Behind the stern dome of an underwater vehicle sit a fixed camera and, further in, a tray with battery and electronics. This part ties both to the hull's end ring. Depths are inward from the hull's end face, heights from its axis.

- End ring: a web with its inner face at depth 20, open to 93.4 mm across except at four ears, which reach in to 39 mm from the axis. From 2.5 mm outside the hull's end the ring narrows to a neck of 84 mm bore. Two M3 threads lie 30.4 mm to either side at height −30.4. Above height 2 the web is taken by the tray's cooling tabs, which must lie directly on it.
- Hull bore: 103 mm.
- Tray: underside at height 2, with screw holes 37.5 mm to either side at depth 31, for 2.9 mm tapping screws.
- Camera: a 38 mm board with holes on a 34 mm square for 2.2 mm tapping screws. It faces astern, its back 16 mm outside the hull's end. A plug 4.2 mm high sits on the back, 11 mm off centre to port.
- The battery weighs 0.4 kg. Dry air; 30 a year.

This is a bracket with faces in three directions and no two alike, 30 times a year. Laser-sintered PA12 makes it in one piece without tooling.

The cooling tabs own the upper web, so I use only the lower part of a ring: 101 mm outside, 77 inside, 3 mm thick, ending at height 2. Two 3.4 mm holes meet the M3 threads. From the ring two ledges, 10 mm deep, run inward under the tray and take its screws in 2.3 mm pilot holes.

Two arms run the other way through the web, between its ears. They reach 37.6 mm to either side, and their corners lie 38.4 mm from the axis. That clears the web's 93.4 mm opening by 8.3 mm and the 84 mm neck by 3.6 mm. They carry a 3 mm plate, a disc of 54 mm across, outside the hull's end. Four posts of 6.7 mm lift the camera to its place, so its screws have depth to bite. An 11 mm hole in the plate lets the plug and its lead through.

The model, in CadQuery:

```python
"""Stern base. x is to starboard, y is the depth inward from the hull's end face, z the height from its axis."""

from math import cos, radians, sin
import cadquery as cq

CLEAR = {2: 2.4, 2.5: 2.7, 3: 3.4, 4: 4.5, 5: 5.5}  # clearance holes by thread
PILOT = {2.2: 1.7, 2.9: 2.3}  # pilot holes by tapping screw
SEAT_L = 20
SEAT_WEB_BORE = 77
BASE_PCD = 86
CAMERA_HOLES = 34
CAMERA_AHEAD = 16
CAMERA_PLUG_X = -11
ARM_Z = 33.6
ARM_T = 4
DISH_R = 27
DISH_Y = (-10, -6.3)
BASE_D, BASE_T, LEDGE_X, LEDGE_END, LEDGE_H, TRAY_SCREW = 101, 3, (33, 46), 36, 10, (37.5, 31)
TRAY_Z = 2
STERN_CAMERA = 16  # beyond the hull's end


def polar(r, angle):
    return r * cos(radians(angle)), r * sin(radians(angle))


BASE_ANGLES = 20, 160, 225, 315  # uneven, so that a base fits one way up
BASE_SCREWS = [polar(BASE_PCD / 2, angle) for angle in BASE_ANGLES]


def level(z):
    return cq.Workplane("XY", origin=(0, 0, z))


def station(y):
    """The plane across the hull at depth y, facing astern."""
    return cq.Workplane("XZ", origin=(0, y, 0))


def bars(xs, ys):
    """A bar on each side, between two x and two y, with its top at the tray."""
    x, y = sum(xs) / 2, sum(ys) / 2
    return (
        level(TRAY_Z)
        .pushPoints([(-x, y), (x, y)])
        .rect(xs[1] - xs[0], ys[1] - ys[0])
        .extrude(-LEDGE_H)
    )


def base_ring():
    """The ring on the end ring's web, without its upper part, and the ledges for the tray."""
    ring = (
        station(SEAT_L)
        .circle(BASE_D / 2)
        .circle(SEAT_WEB_BORE / 2)
        .pushPoints(BASE_SCREWS)
        .circle(CLEAR[3] / 2)
        .extrude(-BASE_T)
    )
    upper = level(TRAY_Z).rect(2 * BASE_D, 2 * BASE_D).extrude(BASE_D)
    tray_holes = (
        level(TRAY_Z)
        .pushPoints([(s * TRAY_SCREW[0], TRAY_SCREW[1]) for s in (-1, 1)])
        .circle(PILOT[2.9] / 2)
        .extrude(-LEDGE_H)
    )
    return ring.cut(upper).union(bars(LEDGE_X, (SEAT_L, LEDGE_END))).cut(tray_holes)


def camera_posts(foot, top):
    return (
        station(foot)
        .rarray(CAMERA_HOLES, CAMERA_HOLES, 2, 2)
        .circle(4.6 / 2)
        .circle(PILOT[2.2] / 2)
        .extrude(foot - top)
    )


plate = DISH_Y[1] + CAMERA_AHEAD - STERN_CAMERA
camera_plate = (
    station(plate)
    .circle(DISH_R)
    .extrude(BASE_T)
    .moveTo(0, TRAY_Z - LEDGE_H / 2)
    .rect(2 * (ARM_Z + ARM_T), LEDGE_H)
    .extrude(BASE_T)
    .moveTo(CAMERA_PLUG_X, 0)
    .circle(5.5)
    .cutBlind(BASE_T)
)

result = (
    base_ring()
    .union(bars((LEDGE_X[0], ARM_Z + ARM_T), (plate, SEAT_L)))
    .union(camera_plate)
    .union(camera_posts(plate - BASE_T, -STERN_CAMERA))
)
```
